Each control way of a draw-out breaker needs a moving contact that also takes the wire's push-on receptacle. There are 14 in a breaker, so 21,000 a year.

Take the receptacle's plane as datum, with distances rearward, and heights from the top of the insulating land that supports the contact. The land is 3.8 wide. It is level as far as 52.5 mm, then slopes down to 2.4 mm lower at 58.5 mm. A fixed spring 3.5 wide wipes along it from above. It must touch at 19 mm (connected) and at 49 mm (test), and be clear at 69 mm (isolated). On the way in, the spring has to climb on without catching.

The receptacle is the standard 6.3 x 0.8 size and sits above a plastic floor that spans heights 5 to 7.5. Pushing it on or pulling it off by hand must not shift the contact. Ways are 10 apart; keep bare metal 6 apart on the lands. Current is at most 2 A.

Making wiping strip and tab in one piece saves a joint in every way. At 21,000 a year it is blanked and bent on a multi-slide from 0.8 mm brass, the thickness that the standard tab needs, and silver plated for the wiping contact.

The strip is 3.5 mm wide, so neighbours lie 6.5 mm apart. Its section of 2.8 mm2 carries 2 A at 0.7 A/mm2. It lies flat for 53 mm, which covers the test position at 49 mm. Its last 4 mm dip by 1.6 mm, so the spring rides up instead of butting. The end, at about 57 mm, is well clear of the spring when isolated.

The upright part widens to the 6.3 mm tab. The land under its foot takes the receptacle's push. Barbs 6.9 mm across bite into the plastic floor, but they taper upward, the way the strip is pressed in. Against a pull, which can reach some 80 N, they hold by friction alone, and that fades as the plastic creeps; by themselves they would then let the strip rise 4.2 mm before it met the floor. So the designer of the plastic floor is asked for a rib on its underside in each way, 3 mm wide, from 1.5 to 5 mm rearward and down to height 0.9, which keeps the strip on its land. The strip's foot is 0.8 mm thick and flat from 1.2 mm rearward, so the rib clears the bend and leaves the strip 0.1 mm of lift. The floor still lacks this rib, and must not be made without it. The tab has a 1.7 mm hole for the receptacle's detent.

The model, in build123d:

```python
"""Plug strip.

The receptacle's plane is y = 119, and rearward is -y; the top of the land is z = 340.
"""

import math
from build123d import *

def polar(centre, radius, angle):
    return (centre[0] + radius * math.cos(math.radians(angle)), centre[1] + radius * math.sin(math.radians(angle)))


def heading(a, b):
    return math.degrees(math.atan2(b[1] - a[1], b[0] - a[0]))


def row(count, pitch, middle=0):
    return [middle + (k - (count - 1) / 2) * pitch for k in range(count)]


def both(size):
    return (-size, size)


TAB_Y, TAB, TAB_FLOOR = (101, 119), (6.3, 0.8), 350  # 6.3 x 0.8 quick-connect tabs, IEC 61210
TAB_BARBS = 6.9
BLOCK_FLOOR = 347.5
PLUG_Z = (328, 340)
STRIP_NOSE = 66
STRIP_W = 3.5
CUT = Mode.SUBTRACT
X, Y, Z = Vector(1, 0, 0), Vector(0, 1, 0), Vector(0, 0, 1)
AXES = {"x": X, "y": Y, "z": Z}
VIEWS = {"x": Plane.YZ, "y": Plane.XZ, "z": Plane.XY}


def view(axis, level):
    """The sketch plane square to an axis."""
    return Plane(AXES[axis] * level, VIEWS[axis].x_dir, VIEWS[axis].z_dir)


def outline(*corners):
    """A polygon; a third number rounds that corner."""
    if sum(a[0] * b[1] - a[1] * b[0] for a, b in zip(corners, corners[1:] + corners[:1])) < 0:
        corners = corners[::-1]
    with BuildSketch() as sketch:
        Polygon(*[c[:2] for c in corners], align=None)
        for radius in sorted({c[2] for c in corners if len(c) > 2}):
            fillet([sketch.vertices().sort_by_distance((*c[:2], 0))[0] for c in corners if c[2:] == (radius,)], radius)
    return sketch.sketch


def symmetric(*corners):
    """A polygon from its right half."""
    return outline(*corners, *[(-c[0], *c[1:]) for c in corners[::-1] if c[0]])


def discs(points, d):
    with BuildSketch() as sketch:
        with Locations(*points):
            Circle(d / 2)
    return sketch.sketch


def folded(t, *path, radius=None):
    """The section of a sheet bent along its middle line; the inside radius is one thickness unless given."""
    radius = radius or t
    ways = [heading(a, b) for a, b in zip(path, path[1:])]
    sides = {1: [], -1: []}
    for point, before, after in zip(path, ways[:1] + ways, ways + ways[-1:]):
        turn = (after - before + 180) % 360 - 180
        for side, corners in sides.items():
            corner = polar(point, t / 2 / math.cos(math.radians(turn / 2)), before + turn / 2 + side * 90)
            corners.append((*corner, radius if turn * side > 0 else radius + t) if turn else corner)
    return outline(*sides[-1], *sides[1][::-1])


def prism(axis, start, end, sketch, mode=Mode.ADD):
    extrude(view(axis, min(start, end)) * sketch, abs(end - start), dir=AXES[axis], mode=mode)


def holes(axis, start, end, points, d):
    prism(axis, start, end, discs(points, d), CUT)


def tab(y, foot, *toe):
    """The barbs on its shank bite into the floor of its pocket."""
    width, t = TAB
    half, crest, tip = width / 2, TAB_BARBS / 2, TAB_FLOOR + 8
    with BuildPart() as part:
        prism("x", *both(STRIP_W / 2), folded(t, (y, TAB_FLOOR), (y, foot + t / 2), *[(u, foot + t / 2 + v) for u, v in toe]))
        prism("y", *row(2, t, y), symmetric((crest, BLOCK_FLOOR - 1.8), (crest, BLOCK_FLOOR), (half, BLOCK_FLOOR + 1.5), (half, tip - 1), (half - 1, tip)))
        holes("y", *row(2, t, y), [(0, tip - 4)], 1.7)
    return part.part


# The rib asked for under the plastic floor is to stand 0.1 above its foot, and to take the receptacle's pull
result = tab(TAB_Y[1], PLUG_Z[1], (STRIP_NOSE, 0), (STRIP_NOSE - 4, -1.6))
```
